In each of a drone's four folding arms, a cam slides along a 3 mm pin inside a nylon barrel and turns a spring's push into torque that holds the arm open or folded; one design must serve all four, 200,000 a year. The barrel's bore is 8.6 mm, narrowing to 8.3, with two opposite keyways 2.3 mm wide that reach a radius of 5.1 mm and run 8.5 mm deep from the mouth; the spring, 7.9 mm across, pushes with 76 N at rest and 117 N at the top. The fixed cam has two crests 180° apart, and slopes of 0.05 mm per degree where the arm rests, 55° from the crest on two arms and 85° on the others; at rest this cam's crests stand 1.3 mm inside the mouth, it rises 1.7 mm over the crest, passes 0.3 N m as the arm starts to move and up to 0.37 N m where the steep slope ends, 0.7 mm up, and does so 5,000 times.

The holding torque comes from the slope at rest, so the lobes carry the fixed cam's own 0.05 mm per degree and lie on it face to face. Line contact would wear a groove where the arm spends its life. Both arm types share that slope, so one cam fits all.

Each lobe has a 2° land on either side of its crest and falls 2.6 mm over the next 52°. The body is 8.2 mm across, free in the narrowing bore, and 3.8 mm high.

Two keys, 2 mm wide, lie under the lobes, where the body is at full height. At 0.37 N m each takes about 40 N over 2.6 mm of length, or some 24 MPa on the nylon.

Helical faces and keys suit metal injection moulding. The steel is 420 stainless, hardened against wear and tumbled smooth. The fixed cam is of the same steel, and dry the two would gall, so faces and keys run in PTFE grease. The flat spring face is the parting plane.

The part in build123d (millimetres):

```python
"""Hinge cam. Slides in the barrel on two keys; its lobes, along y, ride on the fixed cam's ramps.

z = 0 at the lobes' crests, which at rest stand 1.3 mm inside the barrel's mouth; z points into the barrel, toward the spring.
"""

from math import cos, radians, sin, tan
from build123d import *

RIB_DRAFT = 0.6
BORE_D = 8.6
PIN_HOLE_D = 3.1
CAM_D = 8.2
CAM_LAND = 2
CAM_H = 3.8
KEY_W = 2
KEY_R = 4.9
CAM_RAMPS = [(52, 0.05)]


def polar(radius, angle):
    return radius * cos(radians(angle)), radius * sin(radians(angle))


def post(x, y, d, z0, z1, draft=RIB_DRAFT):
    """A round of diameter d at z0 that narrows toward z1 by the draft."""
    plane, length = Plane((x, y, z0), x_dir=(0.6, 0.8, 0), z_dir=(0, 0, z1 - z0)), abs(z1 - z0)
    return Solid.make_cone(d / 2, d / 2 - length * tan(radians(draft)), length, plane) if draft else Solid.make_cylinder(d / 2, length, plane)


def sector(r0, r1, a0, a1, z0, z1):
    side = Face(Wire.make_polygon([(*polar(r, a0), z) for r, z in ((r0, z0), (r1, z0), (r1, z1), (r0, z1))]))
    return Solid.revolve(side, a1 - a0, Axis.Z)


def cam_drop(ramps, angle):
    """How far a cam's face lies below its crest, at an angle from it."""
    drop, left = 0, angle - CAM_LAND
    for span, pitch in ramps:
        drop, left = drop + pitch * min(max(left, 0), span), left - span
    return drop


def cam_valleys(ramps, crest, bearing):
    """What is cut from the top of a round to leave two lobes with their crests at that height and bearing."""
    def section(turn, angle):
        return Wire.make_polygon([(*polar(r, turn + angle), z) for r, z in oblong_section(1, BORE_D / 2 + 0.3, crest - cam_drop(ramps, abs(angle)), crest + 1)])

    cuts, start = [], CAM_LAND
    for span, _ in ramps:
        cuts += [Solid.make_loft([section(turn, side * (start + span * k / 6)) for k in range(7)]) for turn in (bearing, bearing + 180) for side in (1, -1)]
        start += span
    return cuts + [sector(1, BORE_D / 2 + 0.3, turn + start, turn + 180 - start, crest - cam_drop(ramps, start), crest + 1) for turn in (bearing, bearing + 180)]


def oblong_section(r0, r1, z0, z1):
    return [(r0, z0), (r1, z0), (r1, z1), (r0, z1)]


with BuildPart() as cam:
    add(post(0, 0, CAM_D, CAM_H, 0))
    Hole(PIN_HOLE_D / 2)
    add([cut.mirror(Plane.XY) for cut in cam_valleys(CAM_RAMPS, 0, 90)], mode=Mode.SUBTRACT)
    with BuildSketch(Plane.XY.offset(CAM_H)):
        Rectangle(KEY_W, 2 * KEY_R)
        Circle(CAM_D / 2 - 0.5, mode=Mode.SUBTRACT)
    extrude(amount=-2.6)

result = cam.part
```
